This part holds a circuit board, 104.14 mm wide and ending 62.96 mm behind the slot rails' front face, and forms the card's front. Measured rearward from that face, sideways from the middle (left positive, seen from the front) and up from the standoffs' seats, it meets two M3 rail screws at ±58.75, 13.75 up, with 108 mm between the rails; four M3 studs, unthreaded for their first 0.5 mm, at 7.08 and 57.88 rearward, ±46.99, tightened to 0.6 N m; a 12 mm shell at 37.2, 15.1 up, pressing sideways with 80 N; two dials, marked out to 4.8 mm radius, at 11.4 and −0.2, and a 4.4 mm rotor at −17.2 with three settings 36° apart, from straight down leftward, all 13.2 up; and 3 mm lamps at −31.6 and −39.1, 12.7 up. Limit: 130 g; 1,500 a year, dry air.

One sheet of 1.5 mm steel DC01, turret punched, bent once and zinc plated, makes both front and tray. It weighs about 117 g; 2 mm sheet would pass 130 g.

The tray matches the board's width and clears each rail by 1.9 mm. Ears widen the front to 127 mm for the rail screws. Reliefs 1.5 mm wide run 0.8 mm past the bend, so the ears stay flat.

At 0.6 N m a stud pulls with about 0.6 / (0.2 x 0.003) = 1,000 N. The bare sheet would offer 1 mm of thread and see 122 MPa of shear, past the shear yield of soft DC01 at about 80 MPa. Drawn collars, 1.3 mm deep, give 2.3 mm and 53 MPa.

The shell's hole is 12.2 mm, close enough to take the side load early. A 23 x 11 mm window shows both dials with all their marks. The rotor gets a 4.6 mm hole and three stamped ticks, and the lamps get 3.6 mm holes.

CAD program (FreeCAD, mm):

```python
"""Bracket. x runs rearward from the slot rails' front face; z = 0 lies 7 mm below the standoffs' seats."""

import FreeCAD as App
import Part
from FreeCAD import Vector
import math

GRID = 2.54
M3 = 3
HEX_L = 6
STUD_L = 7
BOARD_L, BOARD_W, BOARD_T, BOARD_FRONT = 24 * GRID, 41 * GRID, 1.6, 2
BOARD_Z, POST_INSET = STUD_L + HEX_L, 2 * GRID
BOARD_REAR, BOARD_TOP = BOARD_FRONT + BOARD_L, BOARD_Z + BOARD_T
POSTS = [(x, side * (BOARD_W / 2 - POST_INSET)) for x in (BOARD_FRONT + POST_INSET, BOARD_REAR - POST_INSET) for side in (1, -1)]
SWITCH_Y = [11.4, -0.2, -17.2]
SWITCH_AXIS = 5.6
POSITIONS = 10
STEP = 360 / POSITIONS
LAMP_Y = [-31.6, -39.1]
LAMP_AXIS = 5.1
M12 = 12
M12_Y = 37.2
M12_AXIS = 7.5
SHEET, BEND_R, FACE_W, FACE_H, CORNER_R = 1.5, 1.5, 127, 30.5, 1.5
BASE_TOP = STUD_L
FACE_LOW = BASE_TOP - SHEET
FACE_MID = FACE_LOW + FACE_H / 2
RELIEF_W, RELIEF_H = 1.5, 3.8  # at both ends of the bend
RELIEF_Z = FACE_LOW + RELIEF_H - RELIEF_W / 2  # centre of the reliefs' round ends
COLLAR_H = 1.3  # drawn collars lengthen the base's threads
PANEL_PITCH, PANEL_HOLE, RATE_HOLE, LAMP_HOLE = 117.5, 3.6, 4.6, 3.6
M12_HOLE = M12 + 0.2  # a close pilot, so that the faceplate bears the cable's side pull
DIAL_Z = BOARD_TOP + SWITCH_AXIS
WINDOW_AT, WINDOW_SIZE = ((SWITCH_Y[0] + SWITCH_Y[1]) / 2, DIAL_Z), (23, 11)
FACE_HOLES = [(M12_Y, BOARD_TOP + M12_AXIS, M12_HOLE), (SWITCH_Y[2], DIAL_Z, RATE_HOLE),
              *[(y, BOARD_TOP + LAMP_AXIS, LAMP_HOLE) for y in LAMP_Y],
              *[(side * PANEL_PITCH / 2, FACE_MID, PANEL_HOLE) for side in (1, -1)]]
RATES, TICK_R, TICK_L, TICK_W, TICK_DEEP = 3, 4.6, 2, 0.3, 0.2
X, Y, Z = Vector(1, 0, 0), Vector(0, 1, 0), Vector(0, 0, 1)

# base and bend, up to the faceplate's flat part
bend = Vector(BEND_R, -BOARD_W / 2, BASE_TOP + BEND_R)
outer_r = BEND_R + SHEET
diagonal = Vector(-math.sqrt(0.5), 0, -math.sqrt(0.5))
p1 = Vector(0, -BOARD_W / 2, RELIEF_Z)
p2 = bend - X * BEND_R
p3 = bend - Z * BEND_R
p4 = Vector(BOARD_REAR, -BOARD_W / 2, BASE_TOP)
p5 = Vector(BOARD_REAR, -BOARD_W / 2, FACE_LOW)
p6 = bend - Z * outer_r
p7 = bend - X * outer_r
p8 = Vector(-SHEET, -BOARD_W / 2, RELIEF_Z)
profile = Part.Wire([
    Part.makeLine(p1, p2),
    Part.Arc(p2, bend + diagonal * BEND_R, p3).toShape(),
    Part.makeLine(p3, p4),
    Part.makeLine(p4, p5),
    Part.makeLine(p5, p6),
    Part.Arc(p6, bend + diagonal * outer_r, p7).toShape(),
    Part.makeLine(p7, p8),
    Part.makeLine(p8, p1),
])
base = Part.Face(profile).extrude(Y * BOARD_W)
base = base.makeFillet(CORNER_R, [e for e in base.Edges
                                  if e.CenterOfMass.x > BOARD_REAR - 0.01 and abs(e.Length - SHEET) < 0.01])

# faceplate with ears, which lie on the slot rails
face = Part.makeBox(SHEET, FACE_W, FACE_H, Vector(-SHEET, -FACE_W / 2, FACE_LOW))
face = face.makeFillet(CORNER_R, [e for e in face.Edges if abs(e.Length - SHEET) < 0.01])
gap_w = BOARD_W + 2 * RELIEF_W
cuts = [Part.makeBox(SHEET, gap_w, RELIEF_Z - FACE_LOW, Vector(-SHEET, -gap_w / 2, FACE_LOW))]
for side in (1, -1):
    cuts.append(Part.makeCylinder(RELIEF_W / 2, SHEET, Vector(-SHEET, side * (BOARD_W + RELIEF_W) / 2, RELIEF_Z), X))
face = face.cut(cuts)
bracket = base.fuse(face).removeSplitter()

cuts = [Part.makeBox(SHEET, *WINDOW_SIZE,
                     Vector(-SHEET, WINDOW_AT[0] - WINDOW_SIZE[0] / 2, WINDOW_AT[1] - WINDOW_SIZE[1] / 2))]
for y, z, d in FACE_HOLES:
    cuts.append(Part.makeCylinder(d / 2, SHEET, Vector(-SHEET, y, z), X))

# ticks for 125, 250 and 500 kbit/s
tick = Part.makeBox(TICK_DEEP, TICK_L, TICK_W, Vector(-SHEET, TICK_R - TICK_L / 2, -TICK_W / 2))
for i in range(RATES):
    cuts.append(tick.rotated(Vector(0, 0, 0), X, -90 + i * STEP).translated(Vector(0, SWITCH_Y[2], DIAL_Z)))
bracket = bracket.cut(cuts)

collar_l = SHEET + COLLAR_H
collars = [Part.makeCylinder((M3 + SHEET) / 2, collar_l, Vector(x, y, BASE_TOP - collar_l)) for x, y in POSTS]
holes = [Part.makeCylinder(M3 / 2, collar_l + 2, Vector(x, y, BASE_TOP - collar_l - 1)) for x, y in POSTS]
bracket = bracket.fuse(collars).removeSplitter().cut(holes)

result = bracket.removeSplitter()
Part.show(result)
```
